A driven wheel unit hangs under a slewing ring and is steered through this gear, clamped between the two. Below is the gearbox: a 132 mm face with a 60 mm spigot and six M8 threads on a 112 mm circle; 22 mm above that face is the ring's turning inner part, with a 90 mm bore, and 23 mm above it the ring's fixed outer part, 210 mm across. The motor's pinion has 20 teeth of module 3, 150 mm from the axis, and must turn the unit with 170 N m, 400 at peak; an angle sensor's pinion, 16 teeth of the same module, runs 144 mm from the axis. It works greased, indoors, within ±90°, and 200 are made a year.

The centre distance and the pinion fix 80 teeth on a 240 mm pitch circle, a ratio of 4:1. At peak, 400 / 0.12 = 3.3 kN acts on a tooth. With a face 20 mm wide, the root stress is 3,330 / (20 × 3 × 0.43) = about 130 MPa, comfortable for 42CrMo4.

The blank is turned, then hobbed. A 132 mm hub matches the gearbox face and rises 2 mm above the teeth. It carries the load to the inner ring and keeps the teeth 3 mm below the fixed outer ring. The hub is smaller than the root circle, so the hob runs straight through. A 60 mm bore centres the gear on the gearbox, and a pilot 5 mm high fits the ring's bore. Six 9 mm holes let the same screws clamp ring, gear and gearbox.

The part in build123d (millimetres):

```python
"""Steering gear."""

import math
from build123d import *

SIDES = (-1, 1)
CLEAR = {3: 3.4, 4: 4.5, 6: 6.6, 8: 9, 10: 11, 12: 13.5}  # ISO 273 medium
LEAD = 0.5  # lead-in chamfer of shafts and bores
PLATE_Z = 322
MODULE = 3
GEAR_TEETH = 80
BACKLASH = 0.12
GEAR_Z, GEAR_W, GEAR_BORE, GEAR_HUB, GEAR_PILOT = 280, 20, 60, 132, 5
SLEW_BORE = 90
SLEW_H = 25
SLEW_INNER_PCD = 112
SLEW_SEAT = 5
SLEW_HOLES = 12
SLEW_Z = PLATE_Z + SLEW_SEAT - SLEW_H


def polar(r, angle):
    return r * math.cos(math.radians(angle)), r * math.sin(math.radians(angle))


def circle_of(pcd, count, start=0, about=(0, 0)):
    return [(about[0] + x, about[1] + y) for x, y in (polar(pcd / 2, start + 360 * k / count) for k in range(count))]


def outline(*corners, mode=Mode.ADD):
    """Adds a polygon to the open sketch; a third number rounds that corner."""
    turn = sum(a[0] * b[1] - b[0] * a[1] for a, b in zip(corners, corners[1:] + corners[:1]))
    with BuildSketch(mode=Mode.PRIVATE) as shape:
        Polygon(*[c[:2] for c in corners[::1 if turn > 0 else -1]], align=None)
        for x, y, r in (c for c in corners if len(c) == 3):
            fillet(shape.vertices().sort_by_distance((x, y, 0))[0], r)
    add(shape.sketch, mode=mode)


def rounds(d, span, places=((0, 0),), plane=Plane.XY, mode=Mode.ADD):
    """Adds cylinders, square to the plane over span, to the open part."""
    with BuildSketch(plane.offset(min(span)), mode=Mode.PRIVATE) as plan:
        with Locations(*places):
            Circle(d / 2)
    extrude(plan.sketch, abs(span[1] - span[0]), mode=mode)


def bores(d, span, places=((0, 0),), plane=Plane.XY):
    rounds(d, span, places, plane, Mode.SUBTRACT)


def turned(*corners, mode=Mode.ADD):
    """Revolves (diameter, z) corners about Z in the open part."""
    with BuildSketch(Plane.XZ, mode=Mode.PRIVATE) as half:
        outline(*[(c[0] / 2, *c[1:]) for c in corners])
    revolve(half.sketch, Axis.Z, mode=mode)


def gear_teeth(teeth):
    """Adds the outline of a 20 degree involute gear, with a tooth on +X, to the open sketch."""
    pitch = MODULE * teeth / 2
    base, root, tip = pitch * math.cos(math.radians(20)), pitch - 1.25 * MODULE, pitch + MODULE

    def half_angle(r):
        involute = [math.tan(a) - a for a in (math.radians(20), math.acos(min(base / r, 1)))]
        return math.degrees((math.pi * MODULE / 2 - BACKLASH) / (2 * pitch) + involute[0] - involute[1])

    radii = [max(base, root) + (tip - max(base, root)) * k / 5 for k in range(6)]
    edges = []
    for k in range(teeth):
        middle, step = 360 * k / teeth, 360 / teeth
        up, down = ([polar(r, middle + side * half_angle(r)) for r in radii] for side in SIDES)
        feet = [polar(root, middle + a) for a in (-half_angle(root), half_angle(root), step / 2, step - half_angle(root))]
        edges += [Edge.make_spline([Vector(p) for p in flank]) for flank in (up, down)]
        edges += [Edge.make_three_point_arc(up[-1], polar(tip, middle), down[-1]), Edge.make_three_point_arc(*feet[1:])]
        edges += [Edge.make_line(foot, flank[0]) for foot, flank in zip(feet, (up, down)) if root < base]
    add(Face(Wire(edges)))


GEAR_SCREWS = circle_of(SLEW_INNER_PCD, SLEW_HOLES // 2)


def gear_blank():
    tip, hub, pilot = MODULE * (GEAR_TEETH + 2), SLEW_Z - GEAR_Z, SLEW_BORE - 0.06
    with BuildPart() as blank:
        turned((GEAR_BORE, LEAD), (GEAR_BORE + 2 * LEAD, 0), (tip, 0), (tip, GEAR_W), (GEAR_HUB, GEAR_W), (GEAR_HUB, hub), (pilot, hub),
               (pilot, hub + GEAR_PILOT - 1), (pilot - 2, hub + GEAR_PILOT), (GEAR_BORE, hub + GEAR_PILOT))
    return blank.part


with BuildPart() as gear:
    add(gear_blank())
    with BuildSketch():
        Circle(MODULE * GEAR_TEETH)
        with BuildSketch(mode=Mode.SUBTRACT):
            gear_teeth(GEAR_TEETH)
    extrude(amount=GEAR_W, mode=Mode.SUBTRACT)
    bores(CLEAR[8], (0, 2 * GEAR_W), GEAR_SCREWS)

result = gear.part
```
